- The swivel bearing of a small robot's caster. It is fixed in the fork and turns endlessly on a bush under the frame.
- Datum: the underside of the bush's flange, which is 7 mm across; depths count downward.
- Bush: brass, 4.42 mm thick. A screw head 5.5 mm across closes its lower end at a depth of 11.2 mm.
- Fork: plate 1.5 mm thick with an 8.1 mm hole, its top at a depth of 5.7 mm.
- Two M2 nuts hang beside the flange to a depth of 0.8 mm, and their screws to 2.3 mm. The nuts' corners come within 4.1 mm of the axis.
- Load: 12 N upward, 13 mm off the axis.
- It must swing freely with no oil, in dust. Two a year.

With no oil allowed, I choose acetal, which runs dry on brass. The load tries to tilt the hub with 12 × 13 = 156 N mm, so length matters most. I use nearly all the room: 11 mm long, with 0.2 mm of float. On a 4.5 mm bore that is over twice the diameter, so it can't cock and jam. The side force at each end is then about 14 N.

The top is a neck 7 mm across and 2.6 mm long, which passes between the two nuts with 0.6 mm to spare. Below it a 10 mm head gives the fork a broad shoulder. The rest is a shank 5.4 mm long with an M8 × 0.75 thread, for the plate and a thin nut.

Bore, shoulder and thread are turned in one chucking, so the fork sits square to the swivel. A 0.3 mm countersink leads the bush in.

CAD program (OpenSCAD, mm):

```openscad
/*
Fork hub. An acetal bearing that a nut holds in the fork's tongue. It is over twice as long as its bore, so that it can't cock, and runs dry.

Drawn upside down: z = 0 is the neck's end face, which runs under the bush's flange, and z points down on the robot.
*/

$fn = 96;

CASTER_LEAD_IN = 0.3;
SWIVEL_HOLE = 4.5;
SWIVEL_FLANGE_D = 7;
HUB_L = 11;
HUB_HEAD_D = 10;
HUB_HEAD_L = 5.6;
HUB_THREAD = 8;
HUB_EDGE = 0.5;
HUB_NECK_L = 2.6;
SLEEVE_EDGE = 0.2;

module hub() {
    rotate_extrude()
        polygon([
            // neck
            [SWIVEL_HOLE / 2 + CASTER_LEAD_IN, 0],
            [SWIVEL_FLANGE_D / 2 - SLEEVE_EDGE, 0],
            [SWIVEL_FLANGE_D / 2, SLEEVE_EDGE],
            [SWIVEL_FLANGE_D / 2, HUB_NECK_L],
            // head
            [HUB_HEAD_D / 2, HUB_NECK_L],
            [HUB_HEAD_D / 2, HUB_HEAD_L],
            // M8 x 0.75
            [HUB_THREAD / 2, HUB_HEAD_L],
            [HUB_THREAD / 2, HUB_L - HUB_EDGE],
            [HUB_THREAD / 2 - HUB_EDGE, HUB_L],
            // bore, with its lead-in at the neck
            [SWIVEL_HOLE / 2, HUB_L],
            [SWIVEL_HOLE / 2, CASTER_LEAD_IN]
        ]);
}

hub();
```
